A gesturing arm on a public robot swings from 20° back to 90° forward. Visitors will force it past that, and something on the arm's shaft must then hit a fixed pin.

The pin is 8 mm across, hardened, 24 mm straight above the axis. The shaft is 22 mm round, with a 16 mm square 5.55 mm long. Your part sits there in a stack that a circlip closes, so it must never be thicker than the square is long. The worst pull is 120 N at a hand 436 mm out: 52 N m.

A fixed inductive sensor, 4 mm across, looks along the axis at a point 31.5 mm out and 140° round from straight down, counted toward the robot's back. It must see an edge of your part when the arm hangs. Left and right arms are mirror images; 400 pieces a year in all.

At 24 mm radius, 52 N m is 2.2 kN on the pin, so the stop is S355, laser-cut. The pin runs in a curved slot 8.8 mm wide that ends it about 6° beyond the swing each way. A 6.1 mm rim closes the slot. The pressure on the slot's end is 2,200 / (8 × 5.5) = 50 MPa, and the mean pull in the walls beside it about 33 MPa.

A laser-cut plate keeps the mill's thickness tolerance, which the circlip cannot accept. Both faces are therefore ground to 5.5 mm, 0.05 less than the square.

The plate's rounded edge round the slot's end doubles as the sensor's target: with the arm hanging, its edge lies at 140° on the 31.5 mm radius.

The square hole has 0.15 mm of play on each face. The part is flat and the same from both sides, so turning it over makes the other hand.

The model, in CadQuery:

```python
"""Shoulder stop. It sits on the shaft's square, and the fixed pin runs in its slot; the right one is turned over.
The origin lies on the shoulder's axis. With the left arm hanging, +x points straight down, +y to the robot's back and +z outward."""

import math

import cadquery as cq

SHAFT_D = 22
SHAFT_SQUARE = 16
KEY_PLAY = 0.15
SWING, OVERRUN = (-20, 90), 5
STOP_RIM = 6
STOP_PIN_R = 24
STOP_PIN_D = 8
STOP_T = 5.5


def polar(r, angle):
    a = math.radians(angle)
    return cq.Vector(r * math.cos(a), r * math.sin(a))


def arc_slot(width):
    """A round-ended slot of this width along the pin's path."""
    start, end = 180 + SWING[0] - OVERRUN, 180 + SWING[1] + OVERRUN
    middle = (start + end) / 2
    inner, outer = STOP_PIN_R - width / 2, STOP_PIN_R + width / 2
    start_tip = polar(STOP_PIN_R, start) + polar(width / 2, start - 90)
    end_tip = polar(STOP_PIN_R, end) + polar(width / 2, end + 90)
    return (
        cq.Workplane("XY")
        .moveTo(*polar(inner, start).toTuple()[:2])
        .threePointArc(polar(inner, middle).toTuple()[:2], polar(inner, end).toTuple()[:2])
        .threePointArc(end_tip.toTuple()[:2], polar(outer, end).toTuple()[:2])
        .threePointArc(polar(outer, middle).toTuple()[:2], polar(outer, start).toTuple()[:2])
        .threePointArc(start_tip.toTuple()[:2], polar(inner, start).toTuple()[:2])
        .close()
        .extrude(STOP_T)
    )


def in_corner(edge):
    """Whether the edge lies where the hub meets the slot's rim."""
    c = edge.Center()
    return abs(math.hypot(c.x, c.y) - SHAFT_D / 2 - STOP_RIM - 1) < 0.01 and abs(c.y) > 1


hole = (
    cq.Workplane("XY")
    .rect(SHAFT_SQUARE + 2 * KEY_PLAY, SHAFT_SQUARE + 2 * KEY_PLAY)
    .extrude(STOP_T)
    .intersect(cq.Workplane("XY").circle(SHAFT_D / 2 + KEY_PLAY).extrude(STOP_T))
)

result = (
    cq.Workplane("XY")
    .circle(SHAFT_D / 2 + STOP_RIM + 1)
    .extrude(STOP_T)
    .union(arc_slot(STOP_PIN_D + 2 * STOP_RIM + 1))
    .edges("|Z")
    .filter(in_corner)
    .fillet(3)
    .cut(arc_slot(STOP_PIN_D + 0.8))
    .cut(hole)
)
```
